- Keeps a drone's battery from sliding along its tray. One stands at each end.
- Battery: 1.8 kg, 165 long, 92 wide and 52 mm high, with flat ends. Straps hold it down.
- Lengthwise load: 3 g, or 53 N.
- Tray: 4 mm plywood, which may be cut to suit. At the front stop it is only 96 mm wide.
- Side plates stand 108 mm apart at the rear stop.
- A shelf hangs 100 mm above the tray. The battery must lift over the stop and slide out forward beneath that shelf.
- 40 a year.

With 48 mm free above the battery, the stop has to be much lower than that for the pack to clear it. I make it 20 mm high and 80 mm wide, which fits both the narrow front of the tray and the space between the side plates. One shape serves both ends.

It is laser-cut from the same 4 mm plywood as the tray. Two tabs, each 20 mm wide and 4 mm deep, drop into slots in the tray and are bonded. They set the stop's place without a fixture. If the full 53 N pushed at the top edge, the tabs would see 53 x 20 = 1,060 N mm over 107 mm³, or 10 MPa. The upper corners are rounded to 8 mm.

The part in CadQuery (millimetres):

```python
"""Battery stop."""

import cadquery as cq

THIN_PLY = 4
STOP_SIZE, STOP_TAB_Y, TAB = (80, 20), 20, 20


def make_battery_stop():
    """Stands in the tray, at each end of the battery."""
    tabs = (
        cq.Workplane("YZ")
        .pushPoints([(STOP_TAB_Y, 0), (-STOP_TAB_Y, 0)])
        .rect(TAB, 2 * THIN_PLY)
        .extrude(THIN_PLY / 2, both=True)
    )
    return (
        cq.Workplane("XY")
        .box(THIN_PLY, *STOP_SIZE, centered=(True, True, False))
        .edges("|X and >Z")
        .fillet(8)
        .union(tabs)
    )


result = make_battery_stop()
```
